Learners plug cables into a circuit board, and the board needs a holder that clips onto a top-hat rail and comes off again with a screwdriver.

The board is 64 × 67 × 1.6 mm, with 3.2 mm holes at (-9, ±29.5) from its middle. Screw heads under it need 5 mm of room. The rail runs along x under the board's middle. It is 35 mm wide, its flanges are 1 mm thick, and the surface that it is screwed to lies 7.5 mm below its top. Behind the rail, a fixed lug fills x = ±14.6 and y = 18 to 23, up to 3.5 mm above the rail's top; it is there to stop the holder from sliding along. The holder must sit without rattling and survive repeated removal. Production is 100 a year.

Clips that bend call for a tough plastic, and 100 a year for a process without tools: PA12, powder printed.

The tray is 68 × 77 mm. The board lies on a ledge, 10.4 mm above the floor, and is screwed to two posts. Two feet, 16 mm wide and 30 mm apart, straddle the lug with 0.4 mm at each side.

Each foot has a fixed hook behind. The front hook hangs on two parallel leaves, 0.9 mm thick and about 11.5 mm long, so it moves straight instead of tilting off the flange. It is drawn 0.2 mm into the rail's edge, which takes out the play.

To snap on, it gives way by 0.2 + 0.7 = 0.9 mm. That strains the leaves by about 3 × 0.9 × 0.9 / 11.5² = 1.8 %. A stop ends the travel at 1.3 mm, so a screwdriver in the tab can't overbend them.

CAD program (CadQuery, mm):

```python
"""Interface carrier. Origin on top of the top-hat rail; each foot has a fixed hook behind, and in front one on two leaves, drawn into the rail's edge, with a tab for a screwdriver and a stop."""

import cadquery as cq

PILOT = 2.3  # pilot hole of a 2.9 tapping screw
HAT_W = 35
HAT_FLANGE = 1
HOOK, HOOK_PRELOAD, HOOK_TRAVEL, LEAF, FEET_GAP, FEET_W = 0.7, 0.2, 1.3, 0.9, 30, 16
INTERFACE_BOARD, INTERFACE_SEAT, INTERFACE_SCREWS = (64, 67), 18.9, [(-9, -29.5), (-9, 29.5)]


def mirrored(*half):
    """The corners of a face that is symmetric about the y axis, from its right half."""
    return [*half, *[(-x, y) for x, y in reversed(half)]]


def prism(corners, start, end):
    """Extrudes an outline along x (drawn in y, z)."""
    return cq.Workplane("YZ").workplane(offset=start).polyline(corners).close().extrude(end - start)


def block(x0, x1, y0, y1, z0, z1):
    return cq.Workplane("XY").box(x1 - x0, y1 - y0, z1 - z0, centered=False).translate((x0, y0, z0))


(w, l), top, edge = INTERFACE_BOARD, INTERFACE_SEAT + 3, HAT_W / 2
jaw, inner, outer, bar = HOOK_PRELOAD - edge, -edge - 3 - LEAF, -31, -5

body = (
    prism(mirrored((31, 6.5), (38.5, 12), (38.5, 17), (36, top)), -w / 2 - 2, w / 2 + 2)
    .cut(block(-w / 2 - 0.3, w / 2 + 0.3, -l / 2 - 0.3, l / 2 + 0.3, INTERFACE_SEAT, top))
    .cut(prism(mirrored((29.5, 8.5), (l / 2 - 1.2, 11), (l / 2 - 1.2, top)), 1.2 - w / 2, w / 2 - 1.2))
)

for x in (-FEET_GAP / 2 - FEET_W, FEET_GAP / 2):
    body = body.union(prism([(-16, 0), (edge, 0), (edge, -HAT_FLANGE), (edge - HOOK, -1.3), (edge + 0.5, -3.5), (edge + 2.5, -3.5), (edge + 2.5, 7), (-16, 7)], x, x + FEET_W))
    body = body.union(prism([(jaw, 0), (jaw - 2.2, 0), (jaw - 2.2, bar), (-36.5, bar), (-36.5, bar + 2.5), (-38, bar + 2.5), (-38, bar - 1.5), (jaw - 1.2, bar - 1.5), (jaw + HOOK, -1.3), (jaw, -HAT_FLANGE)], x, x + FEET_W))
    for y in (inner, outer):
        body = body.union(block(x, x + FEET_W, y, y + LEAF, bar, 7))
    body = body.union(block(x, x + FEET_W, inner - HOOK_TRAVEL - 3, inner - HOOK_TRAVEL, bar + 0.8, 7))

bosses = cq.Workplane("XY", origin=(0, 0, 8)).pushPoints(INTERFACE_SCREWS).circle(7 / 2).extrude(INTERFACE_SEAT - 8)
pilots = cq.Workplane("XY", origin=(0, 0, INTERFACE_SEAT)).pushPoints(INTERFACE_SCREWS).circle(PILOT / 2).extrude(-9)

result = body.union(bosses).cut(pilots)
```
